- Holds two flat arm plates of a small quadcopter apart, with their facing sides 12 mm from each other.
- The plates are 2 mm and 1 mm thick. An M2 screw enters from each side and reaches 4 mm past the plate.
- Its axis is 2.6 mm from the plates' edges, beyond which it should not show.
- Three of them stand round each motor, which pulls up with 4.4 N and shakes; screws must hold through many refits by pupils.
- Fitting must not depend on which way up it goes.
- Quantity: 60,000 a year, so seconds of work count, and so do tenths of a gram.

At 60,000 a year this should be a plain lathe part: 6061-T6 bar, turned and tapped one half at a time. Both halves are alike, so it fits either way up.

It is 12 mm long and 4 mm across the middle, inside the 5.2 mm that the plates' edges allow. Towards each end it narrows through a cove to 3.2 mm, then widens to a 3.6 mm foot that bears on the plate.

A 1.6 mm bore runs right through. Each end is threaded M2 for 5.8 mm, so a screw that enters 4 mm never meets the tap's lead. Metal threads stand repeated refitting better than plastic ones. The thinnest place is at the narrow neck, with 0.6 mm outside the thread.

The model, in build123d:

```python
"""Post."""

from build123d import *

SCREW_D = 2.0
TAP_DRILL = 1.6
THREAD_DEPTH = 5.8  # a screw enters 4 at most, which leaves room for the tap's lead
MOUTH_D = 2.2  # the countersink of an M2 thread
ARM_GAP = 12
POST_D, POST_END_D, POST_NECK_D = 4, 3.6, 3.2
POST_END_L, POST_NECK_AT, POST_BELLY_L, POST_CHAMFER = 1, 2.2, 4, 0.15
POST_COVE = ((POST_END_D / 2, POST_END_L), (POST_NECK_D / 2, POST_NECK_AT), (POST_D / 2, (ARM_GAP - POST_BELLY_L) / 2))  # radius, height


def tapped_hole():
    """Half the section of an M2 thread that goes up from the origin, with its countersink."""
    return [(0, 0), (MOUTH_D / 2, 0), (SCREW_D / 2, (MOUTH_D - SCREW_D) / 2), (SCREW_D / 2, THREAD_DEPTH), (0, THREAD_DEPTH)]


end, belly = POST_END_D / 2, POST_D / 2
with BuildPart() as post:
    with BuildSketch(Plane.XZ):
        with BuildLine():
            Polyline((0, 0), (end - POST_CHAMFER, 0), (end, POST_CHAMFER), POST_COVE[0])
            ThreePointArc(*POST_COVE)
            Polyline(POST_COVE[-1], (belly, ARM_GAP / 2), (0, ARM_GAP / 2), (0, 0))
        make_face()
        Polygon(*tapped_hole(), align=None, mode=Mode.SUBTRACT)
    revolve(axis=Axis.Z)
    mirror(about=Plane.XY.offset(ARM_GAP / 2))
    Hole(TAP_DRILL / 2)

result = post.part
```
